In the robot's spray head an upright actuator pushes a carriage down, 250 N at most. It needs a mount on the head's arm, which must also hold the sheet hood. Origin: the actuator's axis, x outward, y rearward.

The arm's flat top is 30 mm wide, its middle at y = 36; the hood's underside lies 5 mm above it. Inward of x = -93 the arm steps up by these 5 mm and meets the hood. In the arm are M6 threads at x = ±17 and 4 mm dowels at x = 0 and 50, all at y = 36. Two guide rods rise through it at x = ±35, in bushes whose flanges, 17 mm across, lie on top. The actuator stands above, with a 22 mm nose pointing down and M3 threads at ±15.5 both ways. The hood takes M3 screws at (-7, -42), (47, -42), (-65, -24), (-65, 32), (66, -24) and (66, 32). The head drains but gets damp. 300 a year.

The 5 mm step between arm and hood is just filled by a flat plate, so the hood rests on plate and arm alike. It is laser-cut from 6061, 148 × 100 mm, which holds all six hood screws; those holes are tapped in the plate itself.

The actuator stands 36 mm in front of the arm's screws and pushes the plate up with 250 N: 9,000 N mm. The weakest section is the row of holes over the arm, where 91 mm of width is left. 9,000 / (91 × 5² / 6) = 24 MPa, so 5 mm suffices.

The rods' holes are 18 mm, to clear the bushes' flanges as well as the rods. The actuator's nose has 22.5 mm. The dowels fix the plate on the arm; both holes are round with 0.03 mm of play, so a few plates may need fitting. The small holes are drilled and reamed in a jig after the laser.

The part in OpenSCAD (millimetres):

```openscad
// Top plate. Carries the actuator and the hood.
// The actuator's axis stands at x = -20, y = 192 here; z = 0 is the underside, which lies on the arm.

$fn = 96;

HOOD_SCREWS = [[-27, 150], [27, 150], [-85, 168], [-85, 224], [46, 168], [46, 224]];
ARM_Y = 228;
TOP_PLATE_T = 5;
LIFT_X = -20;
LIFT_Y = 192;
LIFT_HOLE_PITCH = 31;
LIFT_HOLES = [for (x = [-1, 1], y = [-1, 1]) [LIFT_X + x * LIFT_HOLE_PITCH / 2, LIFT_Y + y * LIFT_HOLE_PITCH / 2]];
RODS_X = [LIFT_X - 35, LIFT_X + 35];
ROD_D = 10;
TOP_PLATE_SCREWS = [for (x = [-17, 17]) [LIFT_X + x, ARM_Y]];
TOP_PLATE_DOWELS = [for (x = [0, 50]) [LIFT_X + x, ARM_Y]];
DOWEL_SLIP = 0.03;
CLEAR_3 = 3.4;
CLEAR_6 = 6.6;

module rounded_rectangle(size, r) {
    offset(r = r)
        square([size[0] - 2 * r, size[1] - 2 * r], center = true);
}

module holes(points, d) {
    for (p = points)
        translate(p)
            circle(d = d);
}

linear_extrude(height = TOP_PLATE_T)
    difference() {
        translate([LIFT_X, 192])
            rounded_rectangle([148, 100], 6);
        translate([LIFT_X, LIFT_Y])
            circle(r = 11.25);
        holes([for (x = RODS_X) [x, ARM_Y]], ROD_D + 8);
        holes(TOP_PLATE_SCREWS, CLEAR_6);
        holes(LIFT_HOLES, CLEAR_3);
        holes(HOOD_SCREWS, 3);
        holes(TOP_PLATE_DOWELS, 4 + DOWEL_SLIP);
    }
```
